Behind the seat of a tumbling ride pod, a circuit board of 120 × 70 mm stands on 10 mm pillars on a steel tray. It needs a cover against hands, tools and loose objects. Cables leave from both long edges of the board and rise to about 35 mm above the tray before they turn away, so those sides must stay open. The tray has M4 threads 88 mm either side of the board's middle and 35 mm either way along the cables' direction. Someone cleaning the pod may lean on the cover with 200 N, and it must not touch the board. It comes off for service. Twelve a year.

For a dozen a year this is a folded strip: 2 mm S235, laser-cut, with four bends of 2 mm inner radius. It makes a bridge with a lip at each side, and needs no special tool or weld.

Inside it is 140 mm wide and 40 mm high. That leaves 10 mm beside each end of the board and about 5 mm above the highest cable. It is 100 mm long, so it reaches 15 mm past both long edges and shields the plugs, while the two open ends let the cables out.

Leaning on the middle of the roof gives at most 200 × 140 / 4 = 7,000 N mm. A strip 100 mm wide and 2 mm thick has 67 mm³, so 105 MPa, well below yield. The lips end 100 mm from the middle and have four 4.5 mm holes, which leave flat metal under each screw head.

CAD program (FreeCAD, mm):

```python
"""Board guard."""

import math

import FreeCAD as App
import Part
from FreeCAD import Vector

COVER_T = 2
GUARD_HALF, GUARD_H, GUARD_L = 72, 40, 100
GUARD_SCREWS = [(x, y) for x in (-88, 88) for y in (-35, 35)]
CLEAR = {3: 3.4, 4: 4.5, 5: 5.5, 6: 6.6, 8: 9, 10: 11, 12: 13.5, 16: 17.5}


def rounded(points, radii):
    """A polygon whose corners have these radii, one for each."""
    corners = []
    for before, point, after, radius in zip(points[-1:] + points[:-1], points, points[1:] + points[:1], radii):
        if not radius:
            corners.append([point])
            continue
        a = (before - point).normalize()
        b = (after - point).normalize()
        half = a.getAngle(b) / 2
        reach = radius / math.tan(half)
        middle = point + (a + b).normalize() * (radius / math.sin(half) - radius)
        corners.append([point + a * reach, middle, point + b * reach])
    edges = []
    for corner, following in zip(corners, corners[1:] + corners[:1]):
        if len(corner) == 3:
            edges.append(Part.Arc(*corner).toShape())
        edges.append(Part.LineSegment(corner[-1], following[0]).toShape())
    return Part.Face(Part.Wire(edges))


def band(path, t, r):
    """The edge view in XZ of a strip that lies on the left of a path, bent with inner radius r."""
    points = [Vector(x, 0, z) for x, z in path]
    ways = [(b - a).normalize() for a, b in zip(points, points[1:])]
    left, near, far = [], [], []
    for point, a, b in zip(points, ways[:1] + ways, ways + ways[-1:]):
        along = a + b
        left.append(point + Vector(-along.z, 0, along.x) * (t / (1 + a.dot(b))))
        turn = a.x * b.z - a.z * b.x
        near.append(0 if abs(turn) < 1e-6 else r + t * (turn > 0))
        far.append(0 if abs(turn) < 1e-6 else r + t * (turn < 0))
    return rounded(points + left[::-1], near + far[::-1])


def make_board_guard():
    lip = GUARD_HALF + 28
    # open at both ends for the leads
    profile = band([(-lip, 0), (-GUARD_HALF + COVER_T, 0), (-GUARD_HALF + COVER_T, GUARD_H), (GUARD_HALF - COVER_T, GUARD_H), (GUARD_HALF - COVER_T, 0), (lip, 0)], COVER_T, COVER_T)
    profile.translate(Vector(0, -GUARD_L / 2, 0))
    guard = profile.extrude(Vector(0, GUARD_L, 0))
    holes = [Part.makeCylinder(CLEAR[4] / 2, COVER_T + 2, Vector(x, y, -1)) for x, y in GUARD_SCREWS]
    return guard.cut(holes)


result = make_board_guard()
Part.show(result)
```
